A robot's wheel axle is pressed through two ball bearings that already sit in their housing. This part stands between their inner rings, so that the pressing force doesn't pass through the balls.
- Bearings: 20 x 42 x 12 mm. Their inner rings are 27 mm across outside.
- A tube with a 38 mm bore holds the outer rings 6 mm apart. It is 41.9 mm across outside and lies in the housing's 42 mm bore.
- The axle is 20 mm in diameter, and its tip is chamfered to 19 mm.
- The part lies loose until the axle arrives, and the axle must find its way in without help.
- It turns with the axle and may touch nothing that stands still.
- 200 a year.

The length is settled: 6 mm, the same as the tube between the outer rings, so both pairs of rings are backed alike. I turn it from 6061 bar in two holdings.

The end faces are 25.5 mm across, inside the 27 mm inner rings, so they touch nothing else. With a 20.2 mm bore each face has 190 mm², and even a 2 kN press makes only about 10 N/mm².

Between the ends the body swells to 37 mm, after a 1 mm step that keeps it off the outer rings. This belly is there for assembly. In the 38 mm tube the loose sleeve can drop only 0.5 mm, and the tube itself 0.05 mm in the housing, which leaves 9.55 mm from the axis to the nearest side of the sleeve's bore. The axle's tip has a radius of 9.5 mm and enters. Once in place, the sleeve is centred by the axle and runs clear of the tube.

The model, in build123d:

```python
"""Axle sleeve."""

from build123d import *

CARRIAGE_T = 36
AXLE_BEARING = (20, 42, 12)
SLEEVE_STEP = 1


def turned(*outline):
    """A round body from its half section: radius and height of each corner."""
    with BuildPart() as body:
        with BuildSketch(Plane.XZ):
            Polygon(*outline, align=None)
        revolve(axis=Axis.Z)
    return body.part


AXLE_SEAT = CARRIAGE_T - 6  # depth of the seat for both bearings
bearing = AXLE_BEARING
depth = AXLE_SEAT

d, outside, wide = bearing
bore, land, belly, long = d / 2 + 0.1, d / 2 + (outside - d) / 8, outside / 2 - 2.5, depth - 2 * wide

result = turned((bore, 0), (land, 0), (land, SLEEVE_STEP), (belly, SLEEVE_STEP), (belly, long - SLEEVE_STEP), (land, long - SLEEVE_STEP), (land, long), (bore, long))
```
